The last wheel inside a toy's gearbox takes its drive from a 12-tooth acetal pinion of module 0.6 and 20° pressure angle, shifted outward by 0.3 module and 13.8 mm away, and must give a reduction of 2.83. It sits on an acetal shaft that offers a hexagon of 4.3 mm across flats and 3.2 mm long, between a 5.6 mm collar at one end and the housing's bearing 0.3 mm past the other. The pinion's teeth cover that whole length. A 5 mm axle crosses the gearbox parallel to this shaft, 13.65 mm away, and each of the two has 0.1 mm of radial play. Expect up to 18 mN m when the motor stalls, in light grease, and 100,000 pieces a year.

The ratio asks for 34 teeth at module 0.6. With an addendum of 0.95 module, unshifted tips would reach 10.77 mm; shifting the teeth inward by 0.3 module, to suit an outward-shifted pinion, brings them to 10.59 mm. That leaves 13.65 − 10.59 − 2.5 = 0.56 mm to the axle, and 0.36 mm with all play taken up.

I mould it in nylon (PA6), since its mate is acetal. The face is 2.5 mm wide and takes 18 N mm / 10.2 mm = 1.8 N.

A 7.1 mm hub extends the hexagon to the full 3.2 mm, so the gear fills the seat from collar to end. Three ribs with 0.05 mm of interference keep it from rattling. Between hub and rim the web is thinned to 1.2 mm, which evens out the shrinkage and keeps the teeth round.

CAD program (CadQuery, mm):

```python
"""Output gear."""

from math import acos, cos, degrees, pi, radians, sin, sqrt, tan
import cadquery as cq


def polar(length, angle):
    return (length * cos(radians(angle)), length * sin(radians(angle)))


WALL = 1.2
DRAFT = 1
SLOPE = tan(radians(DRAFT))
TIGHT = 0.05  # a peg's interference in its socket's ribs: 10 to 20 N on or off; the ribs are cut steel-safe and tuned at the first shots
RIB_R, RIB_L, RIB_CLEAR = 1.2, 2, 0.08  # a rib's crown and gripping length, and the play of the socket between its ribs
LEAD_IN = 0.3
BIG_HEX = 4.3
FOURTH = (0.6, 12, 34)  # module, driving teeth, driven teeth; the wheel clears the 5 mm axle by 0.56
SHIFT, BACKLASH, ADDENDUM = 0.3, 0.2, 0.95  # in modules
OUTPUT_X = 11
GEAR_END = 14.2
OUTPUT_FACE = 2.5
WEB_R = 4.5


def turned(profile):
    """A profile of (radius, height) revolved about the Z axis."""
    return cq.Workplane("XZ").polyline(profile).close().revolve(360, (0, 0, 0), (0, 1, 0))


def teeth(module, count, shift=0.0, pressure=20):
    """The outline of an involute gear, with a tooth on +x."""
    angle, pitch = radians(pressure), module * count / 2
    base, tip, root = pitch * cos(angle), pitch + module * (ADDENDUM + shift), pitch - module * (1.25 - shift)
    middle = (base + tip) / 2

    def flank(r, tooth, side):
        roll = acos(min(base / r, 1))
        half = (pi / 2 + 2 * shift * tan(angle)) / count - BACKLASH * module / 4 / pitch + tan(angle) - angle - tan(roll) + roll
        return polar(r, 360 * tooth / count + side * degrees(half))

    outline = cq.Workplane("XY")
    for k in range(count):
        foot = flank(root, k, -1)
        outline = outline.lineTo(*foot) if k else outline.moveTo(*foot)
        outline = (
            outline.lineTo(*flank(base, k, -1))
            .threePointArc(flank(middle, k, -1), flank(tip, k, -1))
            .lineTo(*flank(tip, k, 1))
            .threePointArc(flank(middle, k, 1), flank(base, k, 1))
            .lineTo(*flank(root, k, 1))
        )
    return outline.close()


# A toothed wheel on z = 0, its web thinned from the hub's side
module, _, count = FOURTH
rim = module * (count / 2 - 4)
web = turned([(WEB_R, OUTPUT_FACE), (WEB_R + 0.2, WALL), (rim - 0.2, WALL), (rim, OUTPUT_FACE)])
gear = teeth(module, count, -SHIFT).extrude(OUTPUT_FACE).cut(web)

# A round boss that narrows toward its end
depth = GEAR_END - OUTPUT_X
boss = (
    cq.Workplane("XY", origin=(0, 0, OUTPUT_FACE))
    .circle((BIG_HEX + 2.8) / 2)
    .extrude(depth - OUTPUT_FACE, taper=DRAFT)
)
gear = gear.union(boss)

# A hexagonal socket that is drafted from its chamfered mouth
flats = BIG_HEX + RIB_CLEAR
wide = flats + depth * 2 * SLOPE
socket = (
    cq.Workplane("XY")
    .polygon(6, (wide + 0.3) * 2 / sqrt(3))
    .workplane(offset=0.2)
    .polygon(6, wide * 2 / sqrt(3))
    .workplane(offset=depth - 0.2)
    .polygon(6, flats * 2 / sqrt(3))
    .loft(ruled=True)
)

# Three broad ribs guide the peg and grip its end, and the wall flexes between them, so that it can be plugged again and again
land = max(depth - LEAD_IN - RIB_L, 2 * LEAD_IN)
rib = turned([
    (0, LEAD_IN),
    (RIB_R - (TIGHT + RIB_CLEAR) / 2, LEAD_IN),
    (RIB_R, land),
    (RIB_R, depth + 1),
    (0, depth + 1),
])
ribs = cq.Workplane("XY").polarArray((BIG_HEX - TIGHT) / 2 + RIB_R, 30, 360, 3).eachpoint(rib.val())

result = gear.cut(socket.cut(ribs))
```
